- Side member of a welded battery rack on a tracked carrier, one on each side.
- Datum: the rear face of the rack's front bar.
- The rear bar's front face is at 500 mm. Both bars are 25 mm high and flush with this member, top and bottom.
- A 40 mm post supports it from below between 190 and 230 mm, and a brace from 490 mm to its rear end.
- A middle bar, 50 mm wide, meets its inner face at 235 mm.
- The battery tray bolts down with one M10 on each side, at 380 mm.
- Load: a 150 kg battery. In the worst case all of it bears on one bolt place.
- Used outdoors and coated after welding. 200 a year.

The rack has to be flat on top, so this member takes the height of its end bars: 25 mm. I make it from S235 hollow section 50 × 25 × 2 mm, sawn to 500 mm and drilled in a jig.

An 11 mm hole for the M10 bolt passes through both walls at 380 mm. This is also the weakest section, since it lies between the post and the brace. There the full 1,472 N gives 93 N m, and with the hole taken out 1,780 mm³ of section remains: 52 MPa, against a yield of 235. That leaves a factor of four for jolts.

The 50 mm width leaves almost 20 mm of tube on each side of the hole for the bolt head or washer to sit on.

CAD program (FreeCAD, mm):

```python
"""Rack side. x counts as on the whole carrier: the brief's datum, the rear face of the front bar, is at x = 810."""

import FreeCAD as App
import Part
from FreeCAD import Vector

RACK_TUBE = (50, 25, 2)
RACK_FRONT = 760
RACK_REAR = 1360
RACK_SIDE_FRONT, RACK_SIDE_REAR = RACK_FRONT + RACK_TUBE[0], RACK_REAR - RACK_TUBE[0]
RACK_HOLE_D = 11
RACK_HOLE_X = 1190


def corner_r(section):
    return 2 * section[2]


def rounded_bar(w, h, r, start, end):
    """A solid bar along x, its long edges rounded."""
    bar = Part.makeBox(end - start, w, h, Vector(start, -w / 2, -h / 2))
    long_edges = [e for e in bar.Edges if e.BoundBox.XLength > (end - start) / 2]
    return bar.makeFillet(r, long_edges)


def tube_section(section, start, end):
    """A hollow section across x."""
    w, h, wall = section
    outer = rounded_bar(w, h, corner_r(section), start, end)
    inner = rounded_bar(w - 2 * wall, h - 2 * wall, corner_r(section) - wall, start, end)
    return outer.cut(inner)


section = RACK_TUBE
start = RACK_SIDE_FRONT
end = RACK_SIDE_REAR
d = RACK_HOLE_D

tube = tube_section(section, start, end)
hole = Part.makeCylinder(d / 2, 2 * section[1], Vector(RACK_HOLE_X, 0, -section[1]))

result = tube.cut(hole)
Part.show(result)
```
